This housing links a welding robot's elbow to its forearm. It holds both drives and carries the wire feeder. Datum: elbow axis along y, x forward, z up, in mm.
- Elbow reducer: face y −59, pilot 124, twelve M6 on 146. Its motor: face y −24, pilot 70, four M6 on 90. Motor cover: 153 spigot, 14 long, from y 56.
- Roll gear: face x 153, axis z 160, pilot 90, eight M4 on 101.
- Roll motor plate: face x −44, M5 at y ±41, z 98 and 202; 5 mm dowels at y ±41, z 150. Its motor, 60 square and 125 long, hangs inside at z 110.
- Feeder, 10 kg: M6 at x −18 and 100, y ±30, z 241.
- Cable gland: face y −90, at x 26, z 160, M4 on 76.
- Elbow reducer's grease outlet: M8 plug from below, at x 0, y −35.
- Gauge pins that set each axis's zero: elbow, 6 mm hole from the rear at y −50, z 0; roll, 4 mm hole from the +y side at x 145, z 160.
- 610 N m about y; 258 N m tilting the roll gear.
- Splashproof and light; 300 a year, no dies.

Two drives cross here at right angles, so the housing is a barrel on the elbow axis with a box-shaped head above it. Sand-cast A356 keeps it light and lets one core hollow both. Most head walls are 7 to 8 mm.

Metal goes where the drives pull. A thick ring at the barrel's face takes the elbow reducer, and a 20 mm partition close behind it takes the motor, which keeps the drive short. At 610 N m each of the twelve M6 carries 610 / (12 × 0.073) = 700 N, or 4.6 kN of clamp at a friction of 0.15, so their threads are cut 14 mm deep in the aluminium. The roll gear's wall is 16 mm. Tilting at 258 N m pulls its worst M4 with 4 × 258 / (8 × 0.101) = 1.3 kN.

The rear is open, 68 × 135 mm, so the roll motor goes in on its plate. Two raised pads carry the feeder and are milled in one plane. Mating faces have 3 to 4 mm of stock, and the casting is milled from five sides.

The model, in FreeCAD:

```python
"""Elbow housing."""

import math
import FreeCAD as App
import Part
from FreeCAD import Vector

ELBOW_RISE = 160
STOCK, DRAFT, LEAD_IN = 3, 1.5, 0.8  # machining stock and draft of castings; chamfer at each seat
SLIP = 0.04
TIGHT = 0.02
REAM_STOCK = 0.2
REAM_ROOM = 1.5
PITCH = {3: 0.5, 4: 0.7, 5: 0.8, 6: 1, 8: 1.25, 10: 1.5, 12: 1.75}
DOWN = Vector(0, 0, -1)
FRONT = Vector(1, 0, 0)
BACK = Vector(-1, 0, 0)
FAR = Vector(0, 1, 0)
NEAR = Vector(0, -1, 0)


def facing(point, normal):
    """A place whose z is the normal; its x is the piece's x, or y where the normal lies along x."""
    x_dir = FAR if abs(normal.x) > 0.99 else FRONT
    return App.Placement(Vector(*point), App.Rotation(x_dir, normal.cross(x_dir), normal, "ZXY"))


def pos(x, y, z=0):
    return App.Placement(Vector(x, y, z), App.Rotation())


def ring(place, circle, count, start=0):
    angles = [math.radians(start + 360 * k / count) for k in range(count)]
    return [place * pos(circle / 2 * math.cos(a), circle / 2 * math.sin(a)) for a in angles]


def spots(place, points):
    return [place * pos(*p) for p in points]


def radial(place, radius, angles):
    outward = App.Placement(Vector(radius, 0, 0), App.Rotation(Vector(0, 1, 0), 90))
    return [place * App.Placement(Vector(), App.Rotation(Vector(0, 0, 1), a)) * outward for a in angles]


def outline(points, y=0):
    """A closed wire through corners (x, z)."""
    corners = [Vector(x, y, z) for x, z in points]
    return Part.makePolygon(corners + corners[:1])


def turned(profile):
    """A solid of revolution about z from (radius, z) corners."""
    solid = Part.Face(outline(profile)).revolve(Vector(), Vector(0, 0, 1), 360)
    if solid.Volume < 0:
        solid.reverse()
    return solid


def put(place, solid):
    return solid.transformed(place.toMatrix())


def cut(part, places, tool):
    return part.cut([put(place, tool) for place in places])


def drilled(part, places, d, depth):
    return cut(part, places, turned([(0, 0), (d / 2, 0), (d / 2, -depth), (0, -depth)]))


def tapped(part, places, d, depth):
    """A blind thread with its tap drill three pitches deeper, and the drill's point."""
    core, floor = tap_drill(d) / 2, -depth - 3 * PITCH[d]
    return cut(part, places, turned([(0, 0), (d / 2, 0), (d / 2, -depth), (core, -depth), (core, floor), (0, floor - core * math.tan(math.radians(20)))]))


def reamed_blind(part, places, d, depth):
    core, floor = round(d - REAM_STOCK, 1) / 2, -depth - REAM_ROOM
    return cut(part, places, turned([(0, 0), (d / 2, 0), (d / 2, -depth), (core, -depth), (core, floor), (0, floor - core * math.tan(math.radians(20)))]))


def gauge_holes(part, places, d, depth):
    """Reamed, with the drill's point."""
    return cut(part, places, turned([(0, 0), (d / 2, 0), (d / 2, -depth), (0, -depth - d / 2 * math.tan(math.radians(31)))]))


def tap_drill(d):
    return round(d - PITCH[d] + 0.001, 1)


def seat(part, place, d, depth, lead=LEAD_IN):
    """A bored seat with its lead-in."""
    return cut(part, [place], turned([(0, 0), (d / 2 + lead, 0), (d / 2, -lead), (d / 2, -depth), (0, -depth)]))


def faced(part, place, size=600, height=12):
    """Takes off the casting's stock above a face."""
    return cut(part, [place], Part.makeCylinder(size / 2, height))


def both_ways(points, half, edge=0):
    """A side outline drawn out to y = -half and half, with draft from the middle plane and rounded side edges.

    The outline is convex, its corners (x, z) counter-clockwise.
    """
    corners = [Vector(x, 0, z) for x, z in points]
    inward = [(b - a).normalize().cross(FAR) for a, b in zip(corners, corners[1:] + corners[:1])]
    inset = half * math.tan(math.radians(DRAFT))
    ends = []
    for k, corner in enumerate(corners):
        a, b = inward[k - 1], inward[k]
        ends.append(corner + (a + b) * (inset / (1 + a.dot(b))) + Vector(0, -half, 0))
    solid = Part.makeLoft([outline(points), Part.makePolygon(ends + ends[:1])], True, True)
    if edge:
        solid = solid.makeFillet(edge, [e for e in solid.Edges if e.CenterOfMass.y < -half + 0.01])
    return solid.fuse(solid.mirror(Vector(), FAR))


SPIGOT = 14
COVER_SCREWS = (90, 210, 330)
SPIGOT_ROOM = 18.5
MARK, SMALL_MARK = (6, 8), (4, 6)  # diameter and depth


def grease_port(part, place, long):
    part = drilled(part, [place], 8, 14)
    return drilled(part, [place], tap_drill(8), long)


def spigot(part, end, d):
    """Turns the barrel's end down for its cover."""
    part = cut(part, [end], turned([(d / 2 - SLIP, 0), (d / 2 + SPIGOT_ROOM, 0), (d / 2 + SPIGOT_ROOM, 30), (0, 30), (0, SPIGOT), (d / 2 - SLIP - LEAD_IN, SPIGOT), (d / 2 - SLIP, SPIGOT - LEAD_IN)]))
    return drilled(part, radial(end * pos(0, 0, SPIGOT / 2), d / 2, COVER_SCREWS), 4, 9)


ELBOW_R, ELBOW_IN, ELBOW_Y, ELBOW_END, ELBOW_SPIGOT_D = 83, 70, -59, 56, 153
J3_PILOT, J3_FLOOR, J3_PCD, J3_BOLTS, J3_MOTOR_Y = 124, -44, 146, 12, -24
HEAD_REAR, HEAD_FRONT, HEAD_HALF, HEAD_HIGH, HEAD_WALL, HEAD_EDGE, NECK_HALF, NECK_FRONT = -44, 153, 62, 67, 7, 13, 50, 124
REAR_LOW, REAR_OPENING = 72, (68, 77, 212)  # width, from z, to z
ROLL_PILOT, ROLL_PCD, ROLL_BOLTS, ROLL_WALL = 90, 101, 8, 16
BOSS_X, BOSS_Y, BOSS_D, BOSS_BORE, GLAND_PCD = 26, -90, 92, 58, 76
PAD_X, PAD_Y, PAD_TOP = (-18, 100), 30, ELBOW_RISE + 81
J3_FACE, J3_END = facing((0, ELBOW_Y, 0), NEAR), facing((0, ELBOW_END, 0), FAR)
ROLL_FACE, REAR_FACE = facing((HEAD_FRONT, 0, ELBOW_RISE), FRONT), facing((HEAD_REAR, 0, ELBOW_RISE), BACK)
BOSS_FACE = facing((BOSS_X, BOSS_Y, ELBOW_RISE), NEAR)
PLATE_HOLES = [(y, z) for y in (-41, 41) for z in (-42, 62)]  # across and down from the roll axis
FEEDER_HOLES = [(x, y) for x in PAD_X for y in (-PAD_Y, PAD_Y)]
SMALL_DOWEL, PLATE_DOWELS = (5, 12), [(-41, 10), (41, 10)]  # they keep the roll shaft's rear bearing on the axis
J3_OUTLET, J3_OUTLET_LONG = facing((0, -35, -ELBOW_R), DOWN), 51  # the elbow's grease leaves between reducer and motor
J3_HOUSING_MARK, J4_HOUSING_MARK = facing((-ELBOW_R, ELBOW_Y + 9, 0), BACK), facing((HEAD_FRONT - 8, HEAD_HALF, ELBOW_RISE), FAR)


def neck_side(inset, rear):
    return [(rear, 0), (ELBOW_R - 6 - inset, -26), (NECK_FRONT - inset, ELBOW_RISE - HEAD_HIGH + 4), (NECK_FRONT - inset, ELBOW_RISE), (rear, ELBOW_RISE)]


def elbow_outer():
    rear, front, lean = HEAD_REAR - STOCK - 1, HEAD_FRONT + STOCK + 1, math.tan(math.radians(DRAFT))
    head = both_ways([(rear - 20, ELBOW_RISE - HEAD_HIGH), (front + 20, ELBOW_RISE - HEAD_HIGH), (front + 20, ELBOW_RISE + HEAD_HIGH), (rear - 20, ELBOW_RISE + HEAD_HIGH)], HEAD_HALF, HEAD_EDGE)
    head = head.common(put(ROLL_FACE, turned([(0, -260), (100, -260), (100, -52), (HEAD_HALF - 1, 0), (HEAD_HALF - 3, 12), (0, 12)])))
    head = head.common(both_ways([(rear, -100), (front, -100), (front, 300), (rear, 300)], 70))

    part = head.fuse(both_ways(neck_side(0, rear), NECK_HALF, 5))
    near, far = -ELBOW_Y + STOCK, ELBOW_END + SPIGOT + STOCK
    part = part.fuse(put(facing((0, 0, 0), NEAR), turned([(0, near), (ELBOW_R - near * lean, near), (ELBOW_R, 0), (ELBOW_R - far * lean, -far), (0, -far)])))
    boss = turned([(0, STOCK), (BOSS_D / 2, STOCK), (BOSS_D / 2 + 1, -28), (BOSS_D / 2 + 5, -28), (BOSS_D / 2 + 5, -31), (0, -31)])
    root = [e for e in boss.Edges if isinstance(e.Curve, Part.Circle) and abs(e.Curve.Radius - BOSS_D / 2 - 1) < 0.01]
    part = part.fuse(put(BOSS_FACE, boss.makeFillet(3.5, root)))
    for x in PAD_X:
        part = part.fuse(both_ways([(x - 15, PAD_TOP - 26), (x + 15, PAD_TOP - 26), (x + 14, PAD_TOP + STOCK + 1), (x - 14, PAD_TOP + STOCK + 1)], PAD_Y + 14, 3))
    return part.removeSplitter()


def elbow_room():
    wide, low, high = REAR_OPENING
    motor, floor = ELBOW_Y - J3_MOTOR_Y - STOCK, ELBOW_Y - J3_FLOOR + STOCK
    rear, half, tall = HEAD_REAR + 14, HEAD_HALF - HEAD_WALL, HEAD_HIGH - HEAD_WALL - 1
    part = Part.makeBox(HEAD_FRONT - ROLL_WALL - rear, 2 * half, 2 * tall, Vector(rear, -half, ELBOW_RISE - tall))
    part = part.makeFillet(14, [e for e in part.Edges if e.BoundBox.XLength > 1])
    part = part.common(put(ROLL_FACE, turned([(0, -260), (92, -260), (92, -56), (HEAD_HALF - 8, -6), (0, -6)])))

    neck_half = NECK_HALF - HEAD_WALL
    neck = Part.Face(outline(neck_side(HEAD_WALL + 1, rear), -neck_half)).extrude(Vector(0, 2 * neck_half, 0))
    neck = neck.cut(Part.makeBox(300, 60, 200, Vector(-150, J3_MOTOR_Y + STOCK - 60, low - 200)))
    part = part.fuse(neck)
    part = part.fuse(put(J3_FACE, turned([(0, 30), (J3_PILOT / 2 - STOCK, 30), (J3_PILOT / 2 - STOCK, floor), (32, floor), (32, motor), (ELBOW_IN, motor), (ELBOW_IN, -150), (ELBOW_IN - 2, -165), (0, -165)])))
    part = part.fuse(put(ROLL_FACE, turned([(0, 36), (ROLL_PILOT / 2 - STOCK, 34), (ROLL_PILOT / 2 - STOCK, -30), (0, -30)])))
    part = part.fuse(put(BOSS_FACE, turned([(0, 28), (BOSS_BORE / 2 - 1, 28), (BOSS_BORE / 2, STOCK), (BOSS_BORE / 2, -45), (0, -45)])))
    part = part.fuse(both_ways([(HEAD_REAR - 30, low), (HEAD_REAR + 20, low), (HEAD_REAR + 20, high), (HEAD_REAR - 30, high)], wide / 2, 4))
    return part.removeSplitter()


def make_elbow_housing():
    motor_seat = facing((0, J3_MOTOR_Y, 0), FAR)
    part = elbow_outer().cut(elbow_room())
    part = faced(part, J3_FACE, 2 * ELBOW_R + 2)
    part = seat(part, J3_FACE, J3_PILOT, J3_FLOOR - ELBOW_Y)
    part = tapped(part, ring(J3_FACE, J3_PCD, J3_BOLTS, 15), 6, 14)
    part = faced(part, motor_seat, 116, 5)
    part = seat(part, motor_seat, MIDDLE_PILOT, 25)
    part = drilled(part, ring(motor_seat, MIDDLE_PCD, 4, 45), 6, J3_MOTOR_Y - J3_FLOOR)
    part = spigot(part, J3_END, ELBOW_SPIGOT_D)
    part = faced(part, ROLL_FACE, 140)
    part = seat(part, ROLL_FACE, ROLL_PILOT, ROLL_WALL)
    part = tapped(part, ring(ROLL_FACE, ROLL_PCD, ROLL_BOLTS, 22.5), 4, 10)
    part = part.cut(Part.makeBox(10, 200, 200, Vector(HEAD_REAR - 10, -100, REAR_LOW)))
    part = drilled(part, spots(REAR_FACE, PLATE_HOLES), 5, 14)
    part = reamed_blind(part, spots(REAR_FACE, PLATE_DOWELS), SMALL_DOWEL[0] - TIGHT, SMALL_DOWEL[1] / 2)
    part = grease_port(part, J3_OUTLET, J3_OUTLET_LONG)
    part = gauge_holes(part, [J3_HOUSING_MARK], *MARK)
    part = gauge_holes(part, [J4_HOUSING_MARK], *SMALL_MARK)
    part = faced(part, BOSS_FACE, BOSS_D + 4)
    part = tapped(part, ring(BOSS_FACE, GLAND_PCD, 4), 4, 10)
    part = faced(part, pos(0, 0, PAD_TOP))
    part = tapped(part, spots(pos(0, 0, PAD_TOP), FEEDER_HOLES), 6, 13)
    return part.removeSplitter()


MIDDLE_PILOT, MIDDLE_PCD = 70, 90  # AC servo motor 80 frame

result = make_elbow_housing()
Part.show(result)
```
